A jib turns endlessly on a slewing ring, and a slip ring in the ring's open centre passes current to it. This part holds the slip ring's still half on the slewing ring's still half.

- It lies on the still ring's top face (datum): bore 262 mm, outside 352 mm, two M5 tapped holes 149 mm either side of the centre.
- A flange turns 8 mm above that face; nothing may touch it.
- The slip ring's foot, 112 mm across, hangs under the part on two M5 screws from below, 49 mm from the centre, at right angles to the line of the ring's holes.
- The rotor, 80 mm across, rises through the middle. Its driving rib, 20 mm wide, reaches 53 mm from the centre in line with the ring's holes. Both must pass down through the part for service, with 1 mm of float all round.
- Load: 1.4 kg and a cable.
- 60 a year.

The load is trifling; the 8 mm of height and the way through decide the shape. I laser-cut it from 6 mm S235, which leaves 2 mm under the turning flange, and zinc plate it. Screw heads would use up that gap, so the two outer holes are countersunk.

A bar 328 × 70 mm bridges the bore. The rotor needs an opening of 84 mm, which would cut a 70 mm bar in two, so the middle widens to a 130 mm disc and keeps 23 mm of plate round the opening. A notch 22 mm wide, out to 56 mm from the centre, lets the rib through.

The slip ring's screws come from below, where there is no room for nuts above, so their holes are tapped in the plate: 6 mm is seven turns of M5.

CAD program (build123d, mm):

```python
"""Slip ring bridge."""

from math import cos, radians, sin
from build123d import *

CLEAR = {5: 5.5, 6: 6.6, 8: 9, 10: 11, 12: 13.5, 16: 17.5}
INNER_CIRCLE = 298
BRIDGE_W = 70
BRIDGE_T = 6
BRIDGE_D = 130
SLIP_SCREW_R = 49
SLIP_D = 80
SLIP_RIB = 20
SLIP_FLOAT = 1
CUT = Mode.SUBTRACT


def circle_of(count, radius, start=0):
    return [(radius * cos(radians(start + 360 * k / count)), radius * sin(radians(start + 360 * k / count))) for k in range(count)]


def holes(points, d):
    with Locations(*points):
        Hole(d / 2)


BRIDGE_SCREWS = circle_of(2, INNER_CIRCLE / 2)
SLIP_SCREWS = circle_of(2, SLIP_SCREW_R, 90)


def slip_ring_way():
    """The opening that the slip ring's rotor and its driving rib pass through, with room to float"""
    with BuildSketch() as sketch:
        Circle(SLIP_D / 2 + 2 * SLIP_FLOAT)
        with Locations((SLIP_D / 2, 0)):
            Rectangle(32, SLIP_RIB + 2 * SLIP_FLOAT)
    return sketch.sketch


with BuildPart() as part:
    with BuildSketch():
        RectangleRounded(INNER_CIRCLE + 30, BRIDGE_W, 10)
        Circle(BRIDGE_D / 2)
        add(slip_ring_way(), mode=CUT)
    extrude(amount=BRIDGE_T)
    holes(SLIP_SCREWS, 5)
    with Locations(*[(x, y, BRIDGE_T) for x, y in BRIDGE_SCREWS]):
        CounterSinkHole(CLEAR[5] / 2, 5.6, counter_sink_angle=90)

result = part.part
```
